The tilt gear of a robot's camera head needs a cover that sheds splashes and comes off for service with the turret in place. It is made in two halves that meet in the middle; this is the right one. Positions are from the pan axis and the turret's top.

- Inside, the gear case and its motor reach 98 mm up, 51 mm ahead (61 mm at the case's foot) and 78.5 mm behind. The case's upper front corner is cut off.
- The neck's foot offers M4 threads 45 mm right and 27 mm up, in uprights 70.2 mm ahead and 80.2 mm behind.
- A 25 mm shaft leaves to the right, 16 mm ahead and 46 mm up, and carries the head's arm from 70 mm right on. Its rubber seal rubs on the cover's outside, 64 mm right, on a circle of about 34 mm.
- Two 10 mm stop pins come through 30 mm ahead of and behind the shaft.
- A hex key enters from the front, 21.5 mm right and 21 mm up, and slants up at 25° on its way in.
- The neck turns over screw heads 2.8 mm high.
- 100 a year.

It carries nothing, so 1.5 mm 5052 sheet is enough. A flat side with four flanges bent inward to the middle makes half a box, open at the bottom. It slides on from the right, before the head's arm goes on the shaft, and needs two screws. For service the head comes off first, then this arm.

The side's outer face lies at 64 mm, where the seal's lip runs. The shaft hole is 27 mm, which leaves 1 mm round the shaft and keeps the hole inside the lip's circle. The stop pins get 11 mm holes, well outside it.

A slope replaces the upper front corner, over the cut corner of the gear case. The lower edge ends 5 mm above the turret and passes the screw heads by about 2 mm.

The flanges meet at the corners with a narrow gap and aren't welded, so a jet would get in. A 7 mm drain hole low in the side lets water out again. The front has a 7 mm hole for the key. The sheet is tumbled and powder-coated.

CAD program (build123d, mm):

```python
"""Right neck cover. x is to the right of the pan axis and y ahead of it; z is up from the floor, and the turret's top lies at z = 545."""

from math import radians, tan
from build123d import *

TILT_AHEAD = 16
TILT_Z = 591
SHEET = 2
THIN = 1.5
SEAM = 0.1  # half the gap between neighbouring flanges, and between the cover's two halves
CLEAR = {3: 3.4, 4: 4.5, 5: 5.5, 6: 6.6, 8: 8.4}
X, Y, Z = Vector(1, 0, 0), Vector(0, 1, 0), Vector(0, 0, 1)


def normal(facet):
    """Corners run anticlockwise, seen from outside."""
    return sum((a.cross(b) for a, b in zip(facet, [*facet[1:], facet[0]])), Vector()).normalized()


def flat_of(*corners):
    return Plane(corners[0], z_dir=normal(corners))


def meet(a, b, c):
    """The point that three planes share."""
    p, q, r = a.z_dir, b.z_dir, c.z_dir
    return (q.cross(r) * p.dot(a.origin) + r.cross(p) * q.dot(b.origin) + p.cross(q) * r.dot(c.origin)) / p.dot(q.cross(r))


def at_x(x):
    return Plane((x, 0, 0), z_dir=X)


def at_y(y):
    return Plane((0, y, 0), z_dir=Y)


def at_z(z):
    return Plane((0, 0, z), z_dir=Z)


def spot(facet, x=None, y=None, z=None, along=X):
    """A sketch plane on the outside of a facet, at the point with the two given coordinates."""
    n = normal(facet)
    given = [plane(v) for plane, v in ((at_x, x), (at_y, y), (at_z, z)) if v is not None]
    return Plane(meet(flat_of(*facet), *given), x_dir=along - n * along.dot(n), z_dir=n)


def folded(skin, names, t, between=(), relief=0, broken=0):
    """Sheet under the named facets of a skin. Each is bent, at a radius of t, from the first before it that shares an edge; edges that meet other facets stand back to leave a gap,
    as do the free edges of the facets that lie between two walls. relief cuts each bend back at its ends.
    broken chamfers the cut edges, all but a seam's root."""
    edges = {name: list(zip(facet, [*facet[1:], facet[0]])) for name, facet in skin.items()}
    ways = {name: normal(facet) for name, facet in skin.items()}
    beside = {(name, i): (mate, k) for name in names for i, (a, b) in enumerate(edges[name]) for mate in skin
              for k, (c, d) in enumerate(edges[mate]) if (a - d).length + (b - c).length < 0.01}
    bends = [next(edge for edge, (mate, _) in beside.items() if mate == name and edge[0] in names[:n]) for n, name in enumerate(names) if n]
    bent = {*bends, *(beside[edge] for edge in bends)}

    def fold(name, i):
        a, b = edges[name][i]
        return ways[name].get_signed_angle(ways[beside[name, i][0]], b - a) if (name, i) in beside else None

    def back(name, i):
        angle = fold(name, i)
        if angle is None:
            return 1.3 * t * (name in between)
        return t * tan(radians(abs(angle)) / 2) * ((angle > 0) + ((name, i) in bent)) + SEAM * ((name, i) not in bent)

    solids, ends = [], {}
    for name in names:
        n = ways[name]
        lines = [(a + n.cross((b - a).normalized()) * back(name, i), b - a) for i, (a, b) in enumerate(edges[name])]
        corners = []
        for (p, u), (q, v) in zip([lines[-1], *lines], lines):
            turn = u.cross(v).dot(n)
            corners.append([p + u, q] if abs(turn) < 0.1 * u.length * v.length and u.dot(v) > 0 else [p + u * ((q - p).cross(v).dot(n) / turn)])
        ends |= {(name, i): (c[-1], corners[(i + 1) % len(corners)][0]) for i, c in enumerate(corners)}
        points = [p for c in corners for p in c]
        slab = Solid.extrude(Face(Wire.make_polygon([p for p, q in zip(points, [*points[1:], points[0]]) if (p - q).length > 1e-4])), n * -t)
        cut = [(a + b) / 2 - n * depth for side, (a, b) in ends.items() if side[0] == name and side not in bent
               for depth in ((t * (fold(*side) < 0),) if side in beside else (0, t))]
        raw = [e for e in slab.edges() if any((e.center() - p).length < 0.01 for p in cut)]
        solids.append(slab.chamfer(broken, None, raw) if broken and raw else slab)
    for edge in bends:
        (a, b), (d, c), n, angle = ends[edge], ends[beside[edge]], ways[edge[0]], fold(*edge)
        u = (b - a).normalized()
        a, b = a + u * (max((c - a).dot(u), 0) + relief), b + u * (min((d - b).dot(u), 0) - relief)
        section = Face(Wire.make_polygon([a, b, b - n * t, a - n * t]))
        solids.append(Solid.revolve(section, abs(angle), Axis(a - n * 2 * t, u) if angle > 0 else Axis(a + n * t, -u)))
    return solids[0].fuse(*solids[1:], tol=1e-5).clean() if bends else solids[0]


DECK_Z = 377
B6805 = (25, 37, 7)
CASE_BACK = -22
CASE_PCD = 60
COLLAR_Z = 60
JACK_Z = 15
JACK_SLANT = 25
KEY_HOLE = 7
V25, V50 = (4, 4.7, 6), (5, 5.5, 7)  # V-rings of type A: height of the section, width of the body, fitted width (within 0.8 and 1)
POST_L = 80
FRAME_T = 6
PLATTER_T = V50[2]
POST_SHIM = (5.3, 12, 2)  # bore, outside and usual thickness of a shim in the stack that carries the neck
FRAME_Z = DECK_Z - SHEET + POST_SHIM[2] + POST_L
NECK_Z, NECK_T = FRAME_Z + FRAME_T - CASE_BACK + COLLAR_Z + PLATTER_T, 4
TILT_SHIFT = 36.5
ARM_X = 75
ARM_T = 10
TILT_SHOULDER = ARM_X - ARM_T / 2
NECK_X, NECK_REAR, NECK_FRONT, NECK_TOP, NECK_SCREW, NECK_DRAIN = TILT_SHOULDER - V25[2], -82, 72, 646, (45, 572), (-43, 560)
neck_side = [Vector(NECK_X, y, z) for y, z in ((NECK_REAR, NECK_Z - 2), (NECK_FRONT, NECK_Z - 2), (NECK_FRONT, 601), (46, NECK_TOP), (NECK_REAR, NECK_TOP))]
NECK = {"side": neck_side} | {name: [b, a, Vector(SEAM, a.Y, a.Z), Vector(SEAM, b.Y, b.Z)]
                              for name, a, b in zip(("front", "slope", "top", "rear"), neck_side[1:], [*neck_side[2:], neck_side[0]])}
NECK_SCREWS = [Plane((s * NECK_SCREW[0], y, NECK_SCREW[1]), z_dir=(0, y, 0)) for s in (1, -1) for y in (NECK_REAR, NECK_FRONT)]
TILT_KEY_WAY = spot(NECK["front"], x=TILT_SHIFT - JACK_Z, z=TILT_Z - (NECK_FRONT - (THIN + NECK_T) / 2 - TILT_AHEAD) * tan(radians(JACK_SLANT)))


def pierce(d, wall=SHEET):
    """A hole through one wall, for a place on its outside."""
    return Solid.make_cylinder(d / 2, wall + 2, Plane.XY.offset(-wall - 1))


def neck_cover():
    with BuildPart() as part:
        add(folded(NECK, list(NECK), THIN, relief=1))
        with Locations(*NECK_SCREWS[:2]):
            add(pierce(CLEAR[4], THIN), mode=Mode.SUBTRACT)
        with Locations(spot(NECK["side"], y=TILT_AHEAD, z=TILT_Z, along=Y)):
            add(pierce(B6805[0] + 2, THIN), mode=Mode.SUBTRACT)
        with Locations(spot(NECK["side"], y=NECK_DRAIN[0], z=NECK_DRAIN[1], along=Y)):
            add(pierce(7, THIN), mode=Mode.SUBTRACT)
    return part.part


with BuildPart() as part:
    add(neck_cover())
    with Locations(spot(NECK["side"], y=TILT_AHEAD, z=TILT_Z, along=Y)), GridLocations(CASE_PCD, 0, 2, 1):
        add(pierce(11, THIN), mode=Mode.SUBTRACT)
    with Locations(TILT_KEY_WAY):
        add(pierce(KEY_HOLE, THIN), mode=Mode.SUBTRACT)

result = part.part
```
